Glue has to get from a syringe to the nozzle of a jet valve, at 0.6 MPa and up to 55 °C, through a piece that users take off and clean. Measure from the nozzle's axis, z up from this part's underside; its top is at z 20.

A guide bush, 7.98 mm, enters the top by 3 on the axis, with a 2 mm striker through it and a lip seal below (flange 6 x 0.5, body 5). The nozzle holder screws in from below: M6 x 0.75, with a 4.98 mm pilot up to z 10. The syringe's M5 adapter stands on top at y -29. The valve's 12 mm wide neck takes two M3 screws from below at y 10 and 26, through a spacer from y 6 to 31. A heater plate is held to the left face by M3 at (y, z) -14/5 and 18/5.

The striker presses on the nozzle with 45 N. Its return spring stands on the guide bush, which slides freely in the valve, and presses it on to its seat in this part with another 44 N. 300 a year.

Glue and solvents meet this part daily, so it is 303 stainless, which also machines freely. It is milled from bar, 12 x 68.5 x 20 mm, as slim as the neck above it.

The 8 mm bush seat and the 5 mm chamber are finished in one set-up, because they line the striker up with the nozzle. The seat leaves 2 mm of wall on each side. From the syringe port a 4.2 mm hole drops to z 12 and meets a 3.3 mm feed, drilled straight in from the front end. A brush can follow it once its M4 plug is out. Ports for syringe, plug and nozzle have recesses 0.8 mm deep, which squeeze a 1 mm O-ring cord by a fifth.

The screws stand behind the nozzle, so its 45 N and the bush's 44 N pry the block about the spacer's rear edge: 89 x 31 / 21 = 131 N if the front M3 takes it alone. Over the 5 mm² of its thread that is 26 MPa, which it holds easily. Their heads are sunk 5.5 mm.

CAD program (build123d, mm):

```python
"""Fluid block. Glue comes down from the syringe, along the plugged feed and round the striker to the nozzle. The bush's seat and the chamber, which centres the nozzle, are cut in line."""

import math
from build123d import *

RIGHT = Vector(1, 0, 0)
REAR = Vector(0, 1, 0)
DOWN, UP = Vector(0, 0, -1), Vector(0, 0, 1)
PITCH = {3: 0.5, 4: 0.7, 5: 0.8, 6: 1, 8: 1.25}
CLEARANCE = {3: 3.4, 4: 4.5, 5: 5.5, 6: 6.6, 8: 9}
COUNTERBORE = {3: 6, 4: 8, 5: 10, 6: 11}
lead_in = 0.3
fluid_half, fluid_y, fluid_height, fluid_screws, fluid_sunk = 6, (-37.5, 31), 20, (10, 26), 5.5
feed_z = 12
syringe_y = -29
warmer_screws = [(-14, 5), (18, 5)]


def at_z(z):
    return Plane.XY.offset(z)


def facing(point, way):
    return Plane(tuple(point), z_dir=way).location


def outline(*corners):
    """A face through corners (x, y) or (x, y, radius)."""
    points, runs = [Vector(c[0], c[1]) for c in corners], []
    for k, corner in enumerate(corners):
        here = points[k]
        back, on = (points[k - 1] - here).normalized(), (points[(k + 1) % len(points)] - here).normalized()
        radius, half = (corner[2] if len(corner) > 2 else 0), math.radians(back.get_angle(on)) / 2
        leg = radius / math.tan(half)
        runs.append((here + back * leg, here + (back + on).normalized() * (radius / math.sin(half) - radius), here + on * leg) if radius else (here,))
    edges = []
    for run, after in zip(runs, runs[1:] + runs[:1]):
        if len(run) == 3:
            edges.append(Edge.make_three_point_arc(*run))
        if (after[0] - run[-1]).length > 1e-6:
            edges.append(Edge.make_line(run[-1], after[0]))
    face = Face(Wire(edges))
    return face if face.normal_at().Z > 0 else -face


def rect(x, y, radius=0):
    return outline((x[0], y[0], radius), (x[1], y[0], radius), (x[1], y[1], radius), (x[0], y[1], radius))


def span(half, middle=0):
    return middle - half, middle + half


def profile(*corners):
    """A half section (radius, z) to be revolved about Z."""
    return Plane.XZ * outline(*corners)


def block(x, y, z, radius=0, mode=Mode.ADD):
    extrude(at_z(z[0]) * rect(x, y, radius), z[1] - z[0], UP, mode=mode)


def drill(points, into, *wall):
    """Holes at the points, whose wall runs through (diameter, depth)."""
    tool = Solid.revolve(profile((0, 0), *((d / 2, -depth) for d, depth in wall), (0, -wall[-1][1])), 360, Axis.Z)
    with Locations(*(facing(point, -into) for point in points)):
        add(tool, mode=Mode.SUBTRACT)


def counterbored(size, points, into, depth, sunk):
    drill(points, into, (COUNTERBORE[size], 0), (COUNTERBORE[size], sunk), (CLEARANCE[size], sunk), (CLEARANCE[size], depth))


def tapped(size, points, into, grip):
    """Blind threads for screws that go in by grip."""
    spare, core = 1.5 * PITCH[size] + 0.05, round(size - PITCH[size], 1)
    drill(points, into, (size, 0), (size, grip + spare), (core, grip + spare), (core, grip + 2 * spare))


def on_x(x, points):
    return [(x, y, z) for y, z in points]


bush_d = 8
bush_z = (fluid_height - 3, 46)
seal_depth = 0.8  # recesses for O-rings of 1 mm cord
chamber_d = 5
seal_flange = (6, 0.5)

recess = lambda d: [(d + 2.4, 0), (d + 2.4, seal_depth), (d, seal_depth)]
seat, (flange, sunk) = fluid_height - bush_z[0], seal_flange
with BuildPart() as fluid:
    block(span(fluid_half), fluid_y, (0, fluid_height), 1)
    drill([(0, 0, fluid_height)], DOWN, (bush_d + 2 * lead_in, 0), (bush_d, lead_in), (bush_d, seat), (flange, seat), (flange, seat + sunk), (chamber_d, seat + sunk), (chamber_d, fluid_height))
    drill([(0, 0, 0)], UP, *recess(6), (6, 5.2), (5.25, 5.2), (5.25, 6.4))
    drill([(0, syringe_y, fluid_height)], DOWN, *recess(5), (5, 5.8), (4.2, 5.8), (4.2, fluid_height - feed_z))
    drill([(0, fluid_y[0], feed_z)], REAR, *recess(4), (4, 6.1), (3.3, 6.1), (3.3, -fluid_y[0]))
    counterbored(3, [(0, y, 0) for y in fluid_screws], UP, fluid_height, fluid_sunk)
    tapped(3, on_x(-fluid_half, warmer_screws), RIGHT, 5)

result = fluid.part
```
